The top eye of a glass lifter's lift cylinder swings on this pin, once for every raising of the boom. The eye is 60 mm wide, bushed for 30 mm, and stands midway between two lugs whose inner faces are 62 mm apart and whose outer faces are 164 mm apart, reamed to 30 mm with 1 mm chamfers at the mouths. The cylinder pushes with 75 kN in work and can hold 90 kN, the joint is out in the rain, it has to come apart for service, and 60 a year are needed.

Shear is no trouble: 37.5 kN on 705 mm² is 53 MPa. Bending decides. If the lugs bear 10 mm inside their inner faces, the lever to each half of the eye is 26 mm. That makes 0.98 kN m on 2.64 cm³, or 370 MPa, and 445 MPa at 90 kN. Structural steel would yield, so I take 42CrMo4.

The pin is turned, induction-hardened and ground to 29.95 mm, because the bush wants a hard, smooth surface and 0.05 mm of play. Zinc plating keeps off the rain. It also leaves hydrogen in the hardened skin, which could crack under load, so the pin is baked at about 190 °C, begun within four hours of plating.

One end has a head 43 mm across and 4 mm thick, with a 0.8 mm radius under it. The shank is 164 mm long, level with the far lug. An M10 thread 20 mm deep there takes a screw and an end washer, so the pin draws out on the head's side.

The model, in build123d:

```python
"""Lug pin."""

import math
from build123d import *

PLAY = 0.05  # off a pin that runs in a reamed hole or a bush
SHOULDER_R = 0.8  # under the head
PITCH = {3: 0.5, 5: 0.8, 6: 1, 8: 1.25, 10: 1.5, 12: 1.75, 16: 2, 20: 2.5}
MID_PIN = 30
CAP_T, CAP_OVER = 4, 13  # pin heads and end washers
PLATE = 10
FLOOR_TOP = 150
LEG = 50
LEG_PLATE, LEG_BRACKET_Z = 20, FLOOR_TOP + LEG + 1
LIFT_EYE_W = 60
KEEL_T = 20
OUTER_W = 140
MIDDLE = 120
INNER = 100
CHEEK_T = 12
ROCKER_IN = 26
GRIP = {"boom": OUTER_W + 2 * (CHEEK_T + PLATE), "lug": OUTER_W + 2 * CHEEK_T, "keel": LIFT_EYE_W + 2 + 2 * KEEL_T, "nose": INNER + 2 * CHEEK_T,
        "outer": OUTER_W + 2 * PLATE, "middle": MIDDLE + 2 * CHEEK_T, "knee": 2 * (ROCKER_IN + CHEEK_T), "leg": LEG_BRACKET_Z - FLOOR_TOP + 2 * LEG_PLATE}


def half_section(*points):
    """A profile of (radius, z), to revolve about z."""
    with BuildSketch(Plane.XZ) as sketch:
        Polygon(*points, align=None)
    return sketch.sketch


Z = Vector(0, 0, 1)
CUT = Mode.SUBTRACT


def rings(*places):
    """The round edges at these (radius, z)."""
    return [e for e in edges().filter_by(GeomType.CIRCLE) if any(math.dist((e.radius, e.arc_center.Z), place) < 0.01 for place in places)]


def rod(d, start, way, length, mode=Mode.ADD):
    add(Solid.make_cylinder(d / 2, length, Plane(start, z_dir=way)), mode=mode)


def tapped(m, mouth, way, depth):
    """A blind thread, with its core hole drilled four pitches deeper."""
    core, deep = m - PITCH[m], depth + 4 * PITCH[m]
    rod(m, mouth, way, depth, CUT)
    rod(core, mouth, way, deep, CUT)
    add(Solid.make_cone(core / 2, 0, 0.3 * core, Plane(Vector(mouth) + way * deep, z_dir=way)), mode=CUT)


d = MID_PIN
grip = GRIP["lug"]

with BuildPart() as part:
    r, head, h = (d - PLAY) / 2, (d + CAP_OVER) / 2, grip / 2
    revolve(half_section((0, -h - CAP_T), (head - 1, -h - CAP_T), (head, 1 - h - CAP_T), (head, -h), (r, -h), (r, h - 1), (r - 1, h), (0, h)))
    fillet(rings((r, -h)), SHOULDER_R)
    tapped(10, (0, 0, h), -Z, 20)

result = part.part
```
